Carries a light cable track beside a box girder in a spinning mill. We need 24 a year, two for each machine.

Measured outward from the girder's outer side, and up or down from the faces of the rivet nuts under it:

- Two M6 rivet nuts, 30 mm apart along the girder, lie 17 mm inward. Screws come from below.
- The track is 42 mm wide and 36 mm high. Its centre line lies 23 mm outward and its underside is level with the nut faces.
- At one hanger the track is held by an M6 screw on its centre line. At the other it lies loose, because a chain slides inside it, and it must not slip off outward.
- Load: 20 N on the track's centre line.
- Air with lint, no water.

With 20 N at 40 mm from the nuts, the bending is 0.8 N m. A 3 mm plate 60 mm wide takes it at 11 MPa across the two screw holes, so strength does not drive the shape.

The loose track does. The plate runs 78 mm outward from under the girder and then turns up by 40 mm over all. The track sits between the girder's side and this upright with 2 and 4 mm to spare, so it cannot slide off even without a screw.

Both hangers are the same piece. The third 6.6 mm hole, on the track's centre line, is used at one and stays empty at the other. Laser cutting and one bend in S235 suit 24 a year, and zinc plating covers the cut edges.

The model, in CadQuery:

```python
"""Tray hanger. y runs along the girder, whose outer side is x = 695. The plate's underside is z = 0, so the nut faces are z = 3."""

import cadquery as cq

CLEAR = {3: 3.4, 4: 4.5, 5: 5.5, 6: 6.6, 8: 9, 10: 11, 12: 13.5, 16: 18}
GUTTER_X = 718
HANGER_W = 60
HANGER_T = 3
HANGER_X = (668, 746)
HANGER_H = 40

# Folded sheet: the inside radius is one thickness
hanger = (
    cq.Workplane("XZ", origin=(0, HANGER_W / 2, 0))
    .polyline([
        (HANGER_X[0], 0),
        (HANGER_X[1], 0),
        (HANGER_X[1], HANGER_H),
        (HANGER_X[1] - HANGER_T, HANGER_H),
        (HANGER_X[1] - HANGER_T, HANGER_T),
        (HANGER_X[0], HANGER_T),
    ])
    .close()
    .extrude(HANGER_W)
    .edges(cq.selectors.NearestToPointSelector((HANGER_X[1] - HANGER_T, 0, HANGER_T)))
    .fillet(HANGER_T)
    .edges(cq.selectors.NearestToPointSelector((HANGER_X[1], 0, 0)))
    .fillet(2 * HANGER_T)
)

hanger = (
    hanger.copyWorkplane(cq.Workplane("XY", origin=(0, 0, HANGER_T)))
    .pushPoints([
        (HANGER_X[0] + 10, -HANGER_W / 4),
        (HANGER_X[0] + 10, HANGER_W / 4),
        (GUTTER_X, 0),
    ])
    .hole(CLEAR[6], HANGER_T)
)

result = hanger
```
